12 kV cables plug into a gas-filled tank through insulators in its wall. Along the insulator's axis, y 0 is the floor of its pocket in the wall, and negative is toward the cable.

- Plug: EN 50181 type C cone, 46 to 56 mm over 90 mm, tip at y −120, then a 70 mm collar. The plug seals on the cone.
- Embedded: a copper core, 32 mm at the tip and 25 mm behind, ending at y 70; and a 45 mm long sensing ring, 43 mm inside, with a tab upward.
- Pocket: 100.5 mm across, 9.8 mm deep. Behind it a 62 mm hole through 11 mm of steel.
- A 4 mm clamping plate is bolted over the pocket; hole 86 mm, with a notch 28 mm wide below and one 10 mm wide above, for the tab.
- Bolts are tightened into both core ends; nothing may turn.
- Neighbours 125 mm away.
- 42 kV, 75 kV impulse; SF6 at 0.59 bar, sealed for 30 years.
- 2,400 a year.

This insulator must seal in three places: against the plug on its cone, against the gas at the wall and along its own copper core. I cast it in epoxy round core and ring by pressure gelation; 2,400 a year earn a mould. The mould opens along the axis. A mould split lengthwise would leave a seam along the cone, just where the plug seals. Only the tab needs a small slide, which draws upward: it stands 2.85 mm in front of the flange, and neither half can fill that gap.

The flange is 100 mm across and 10 mm thick. It stands 0.2 mm proud of its pocket, so the plate clamps the flange and not the steel round it. Gas pushes outward with only 0.059 × 5,280 = 310 N.

A groove in the flange's rear face takes a 75 × 3.5 mm O-ring. It is 2.7 mm deep and squeezes the ring by 23%.

A lug 24 mm wide under the collar sits in the plate's lower notch and takes the bolts' torque. The core is smooth and round, so only the resin's bond keeps it from turning and gas from creeping along it. A bolt tightened with 50 N m loads that bond with only about 0.25 MPa, but it must also stay gas-tight: blast the core where the resin grips it, and test each insulator for leaks with helium.

Inside the tank the resin runs on to y 60, which is 49 mm beyond the steel, to lengthen the surface path from live copper to earth. Impulse tests must prove it.

The model, in OpenSCAD:

```openscad
// Bushing. EN 50181 outer cone, type C; the lug under its collar keys it in the clamping plate.

$fn = 180;
eps = 0.01;

O_CORD = 3.5;
O_GROOVE_DEEP = 2.7;
BUSHING_O_RING = 75;
BUSHING_TIP = 120;
BUSHING_TAIL = 70;
BUSHING_FLANGE = 10;
// EN 50181 type C
CONE_TIP = 46;
CONE_FOOT = 56;
CONE_LONG = 90;
CONE_COLLAR = 70;
CONE_THREAD = 29;
BUSHING_RIM = 100;
BUSHING_LUG = 24;
CONDUCTOR_D = 25;
CONDUCTOR_HEAD = 32;
BUSHING_PLATE_HOLE = 86;
SCREEN_D = 43;
SCREEN_T = 0.8;
SCREEN_BEND = 0.8;
SCREEN_LONG = 45;
TAB_X = -3;
TAB_Y = -16;
TAB_TIP = 52;
TAB_WIDE = 6.3;
SEAT_HOLE = 62;

foot = CONE_LONG - BUSHING_TIP;
collar = -2 * BUSHING_FLANGE;
hub = BUSHING_PLATE_HOLE / 2;
neck = SEAT_HOLE / 2;

// Inside and outside of the face groove for the O-ring
inner = BUSHING_O_RING - 2.4;
outer = BUSHING_O_RING + 2 * O_CORD;

function polar(radius, angle, about = [0, 0]) =
    [about[0] + radius * cos(angle), about[1] + radius * sin(angle)];

function heading(start, end) = atan2(end[1] - start[1], end[0] - start[0]);

// Points of the arc that rounds a corner (u, v, radius) between its neighbours
function rounded(before, corner, after) =
    let (
        a = heading(corner, before),
        spread = (heading(corner, after) - a + 540) % 360 - 180,
        side = sign(spread),
        r = corner[2],
        centre = polar(r / sin(abs(spread) / 2), a + spread / 2, corner),
        sweep = spread - 180 * side,
        steps = max(2, ceil($fn * abs(sweep) / 360))
    )
    [for (i = [0 : steps]) polar(r, a - 90 * side + sweep * i / steps, centre)];

// An outline through corners (u, v), or (u, v, radius) where they are rounded.
module poly(corners) {
    n = len(corners);
    polygon([
        for (i = [0 : n - 1])
            each len(corners[i]) > 2
                ? rounded(corners[(i + n - 1) % n], corners[i], corners[(i + 1) % n])
                : [corners[i]]
    ]);
}

// Extrudes an outline in (x, z) along y, from start to end.
module pad(start, end) {
    translate([0, end, 0])
        rotate([90, 0, 0])
            linear_extrude(end - start)
                children();
}

// Revolves a profile of (radius, place along the axis) about y.
module turn(profile) {
    rotate([-90, 0, 0])
        rotate_extrude()
            poly(profile);
}

module conductor() {
    head = CONDUCTOR_HEAD / 2;
    rod = CONDUCTOR_D / 2;
    neck = CONE_THREAD + 9 - BUSHING_TIP;
    turn([
        [0, -BUSHING_TIP - eps],
        [head, -BUSHING_TIP - eps],
        [head, neck, 4],
        [rod, neck + 8, 4],
        [rod, BUSHING_TAIL],
        [0, BUSHING_TAIL]
    ]);
}

// Rolled ring round the conductor, 18 pF; its end stands up as a 6.3 x 0.8 tab to IEC 61210
module bushing_screen() {
    front = TAB_Y - TAB_WIDE / 2;
    face = TAB_X - SCREEN_T / 2;
    r = SCREEN_D / 2;
    pad(front, front + SCREEN_LONG)
        difference() {
            circle(r + SCREEN_T);
            circle(r);
            polygon([[0, 0], [0, SCREEN_D], polar(SCREEN_D, 105)]);
        }
    pad(front, front + TAB_WIDE)
        poly([
            [eps, r],
            [face, r, SCREEN_BEND + SCREEN_T],
            [face, TAB_TIP],
            [face + SCREEN_T, TAB_TIP],
            [face + SCREEN_T, r + SCREEN_T, SCREEN_BEND],
            [eps, r + SCREEN_T]
        ]);
}

module lug() {
    u = BUSHING_LUG / 2;
    pad(collar, -BUSHING_FLANGE)
        poly([
            [-u, -hub - 13, 2],
            [u, -hub - 13, 2],
            [u, 5 - hub, 2],
            [-u, 5 - hub, 2]
        ]);
}

difference() {
    union() {
        turn([
            [0, -BUSHING_TIP],
            [CONE_TIP / 2, -BUSHING_TIP, 1.5],
            [CONE_FOOT / 2, foot],
            [CONE_COLLAR / 2, foot, 1],
            [CONE_COLLAR / 2, collar],
            [hub - 1, collar, 1],
            [hub - 0.5, -BUSHING_FLANGE],
            [BUSHING_RIM / 2, -BUSHING_FLANGE],
            [BUSHING_RIM / 2, 0],
            [neck - 0.5, 0],
            [neck - 1, 34, 10],
            [20, BUSHING_TAIL - 10, 4],
            [0, BUSHING_TAIL - 10]
        ]);
        lug();
    }
    pad(-O_GROOVE_DEEP, eps)
        difference() {
            circle(d = outer);
            circle(d = inner);
        }
    conductor();
    bushing_screen();
}
```
